This plate runs along a beam's front and carries a torch lifter; x is from its middle, z from the beam's underside. Roller bushes with 18 mm bosses, 11 long, put rollers at x ±110, z 147 and -17, the lower two with bores 1 mm off centre. In front sit the lifter (M6 at x ±49, z 98 and 277; 10 mm screw heads behind it at x ±11 and ±51, z -17 and 53, and at x ±24, z 245) and M12 x 1 switches at x ±110, z 76. Behind sit motor brackets (M6, x ±40, z 79 and 105), a junction box (M4, x 72, z 231 and 319) and the wire that earths the plate and all it carries (M4, x -70, z 250). A cowl, 207 wide inside, covers it from z 174 to 343.5, held by M4 screws at x ±70 in the top edge and at z 225 and 310 in the left edge (-x). Cables pass through. A crash brings 287 N m of bending; 300 a year.

Four rollers must stand parallel on one piece, so I take a flat 12 mm plate of 6061-T6, laser-cut, then reamed and tapped in one jig, and anodised with the M4 and M6 threads plugged. Anodising insulates, and these threads must stay bare to carry the earth from its wire to the lifter, motor and cowl. Twelve millimetres holds the 11 mm bosses and gives M6 and M12 full threads.

It is 264 mm wide at the rollers and narrows above z 172 to fit inside the cowl, which screws into its edges. The lower roller seats are moved 1 mm sideways. Their off-centre bushes then start in mid-range and can lift or lower the rollers by up to 1 mm.

The lifter must lie flat, so eight 14 mm holes clear its lower screw heads, and a 64 x 150 mm window clears the upper pair and saves weight. The weakest row is at z 200, where the window and two cable holes leave 102 mm of width. If it took the whole crash, the stress would be 287,000/2,448, about 117 MPa, well below yield.

Those two holes are 20 mm wide and take grommets.

The model, in build123d:

```python
"""Carriage plate."""

import math
from collections import namedtuple
from build123d import *

X, Y, Z = (1, 0, 0), (0, 1, 0), (0, 0, 1)
NZ = (0, 0, -1)
SIDES = (-1, 1)
HANGING = (Align.CENTER, Align.CENTER, Align.MAX)
PITCH = {3: 0.5, 4: 0.7, 5: 0.8, 6: 1, 8: 1.25, 10: 1.5, 12: 1.75}
TAP_RUN_OUT = 3  # pitches of drilled hole under a blind thread
MESH_SCREW = (15, 40)
PINION_Z = -30
PINION_CLEAR = 4
ROLLER_W = 19
ROLLER_REACH = 24
BUSH_H = 12.5
BUSH_BOSS = 18
THROW = 1
SPACER_L = 53
PLATE_T = 12
BEAM_ROD_Y, BEAM_ROD_Z = -15, (7, 123)
LEDGE_Z = 93
CABLE_HOLE = 20
SHEET = 1.5
FIT_GAP = 0.5
CARRIAGE_Y = BEAM_ROD_Y - ROLLER_W / 2 - BUSH_H - SPACER_L
CARRIAGE_FACE = CARRIAGE_Y - PLATE_T
CARRIAGE_HALF, CARRIAGE_Z, CARRIAGE_SHOULDER = 132, -40, 172
X_ROLLER_X = 110
X_ROLLERS = [(s * X_ROLLER_X, z) for z in (BEAM_ROD_Z[1] + ROLLER_REACH, BEAM_ROD_Z[0] - ROLLER_REACH) for s in SIDES]
X_SENSOR_Z, X_CABLE_HOLE, CARRIAGE_WINDOW = 76, (84, 200), (64, 150, 225)
X_BOND, HEAD_RELIEF = (-70, 250), 14  # the earth wire's screw; room for the heads behind the lifter
X_DRIVE_Z = LEDGE_Z + PINION_CLEAR - PINION_Z
ANGLE_SCREW_Z = (-48, -22)
COWL_HALF = 105
COWL_TOP = 345
COWL_SCREW_X, COWL_SCREW_Z = (-70, 70), (225, 310)
JUNCTION_AT = (72, 275)
JUNCTION_HOLES = 88
LIFTER_Z = -30
LIFTER_SCREWS = [(s * 49, z) for s in SIDES for z in (128, 307)]
GUIDE = (54, 42, 96)
GUIDE_HOLES = (40, 70)
RAM_X = 31
Bore = namedtuple("Bore", "points along d depth tap pitch through countersink ream", defaults=(0, 0, True, 0, False))


def reamed(points, along, d, depth):
    return Bore(points, along, d, depth, ream=True)


def tapped(points, along, size, depth, through=True, pitch=None):
    return Bore(points, along, size, depth, size, pitch or PITCH[size], through)


def place(at, up=Z, x=None):
    return Plane(at, x_dir=x, z_dir=up).location


def square(half_a, half_b=None):
    return [(s * half_a, t * (half_b or half_a)) for s in SIDES for t in SIDES]


def around(centre, offsets):
    return [(centre[0] + a, centre[1] + b) for a, b in offsets]


def drill(*bores):
    """Cuts the bores into the part that is being built; a blind thread ends in its core hole and the drill's point."""
    for bore in bores:
        with Locations(*[place(p, -Vector(bore.along)) for p in bore.points]):
            Cylinder(bore.d / 2, bore.depth, align=HANGING, mode=Mode.SUBTRACT)
            if bore.countersink:
                Cone(bore.d / 2, bore.countersink / 2, (bore.countersink - bore.d) / 2, align=HANGING, mode=Mode.SUBTRACT)
            if not bore.through:
                core, deep = round(bore.d - bore.pitch, 1) / 2, bore.depth + TAP_RUN_OUT * bore.pitch
                Cylinder(core, deep, align=HANGING, mode=Mode.SUBTRACT)
                with Locations((0, 0, -deep)):
                    Cone(0, core, core * math.tan(math.radians(31)), align=HANGING, mode=Mode.SUBTRACT)


def holes(points, d):
    """Round holes in the sketch that is being drawn."""
    with Locations(*points):
        Circle(d / 2, mode=Mode.SUBTRACT)


def patch(a, b, mode=Mode.ADD):
    """A rectangle from corner to corner."""
    with Locations(((a[0] + b[0]) / 2, (a[1] + b[1]) / 2)):
        Rectangle(abs(b[0] - a[0]), abs(b[1] - a[1]), mode=mode)


COWL_UNDER, COWL_SCREW_Y = COWL_TOP - SHEET, CARRIAGE_Y - PLATE_T / 2
ANGLE_SCREWS = [(s * MESH_SCREW[1], X_DRIVE_Z + z) for s in SIDES for z in ANGLE_SCREW_Z]
JUNCTION_SCREWS = around(JUNCTION_AT, [(0, s * JUNCTION_HOLES / 2) for s in SIDES])
X_GROMMETS = [(s * X_CABLE_HOLE[0], X_CABLE_HOLE[1]) for s in SIDES]
X_SENSORS = [(s * X_ROLLER_X, X_SENSOR_Z) for s in SIDES]
GUIDE_SCREWS = [p for s in SIDES for p in around((s * RAM_X, GUIDE[2] / 2), square(GUIDE_HOLES[0] / 2, GUIDE_HOLES[1] / 2))]


def on_carriage(points):
    return [(x, CARRIAGE_FACE, z) for x, z in points]


CARRIAGE_BORES = [
    reamed(on_carriage((x + THROW * (z < 0), z) for x, z in X_ROLLERS), Y, BUSH_BOSS, PLATE_T),
    tapped(on_carriage(ANGLE_SCREWS + around((0, LIFTER_Z), LIFTER_SCREWS)), Y, 6, PLATE_T),
    tapped(on_carriage(X_SENSORS), Y, 12, PLATE_T, pitch=1),
    tapped(on_carriage([*JUNCTION_SCREWS, X_BOND]), Y, 4, PLATE_T),
]
CARRIAGE_EDGE = [tapped([(x, COWL_SCREW_Y, COWL_UNDER) for x in COWL_SCREW_X], NZ, 4, 10, False), tapped([(SHEET - COWL_HALF, COWL_SCREW_Y, z) for z in COWL_SCREW_Z], X, 4, 10, False)]

with BuildPart() as plate:
    with BuildSketch(Plane.XZ.offset(-CARRIAGE_Y)) as face:
        patch((-CARRIAGE_HALF, CARRIAGE_Z), (CARRIAGE_HALF, CARRIAGE_SHOULDER))
        patch((SHEET - COWL_HALF, CARRIAGE_SHOULDER), (COWL_HALF - SHEET - FIT_GAP, COWL_UNDER))
        fillet(face.vertices().filter_by(lambda v: abs(v.X) > COWL_HALF or v.Y > CARRIAGE_SHOULDER + 1), 5)
        holes(X_GROMMETS, CABLE_HOLE)
        holes(around((0, LIFTER_Z), GUIDE_SCREWS), HEAD_RELIEF)
        with Locations((0, CARRIAGE_WINDOW[2])):
            RectangleRounded(*CARRIAGE_WINDOW[:2], 12, mode=Mode.SUBTRACT)
    extrude(amount=PLATE_T)
    drill(*CARRIAGE_BORES, *CARRIAGE_EDGE)

result = plate.part
```
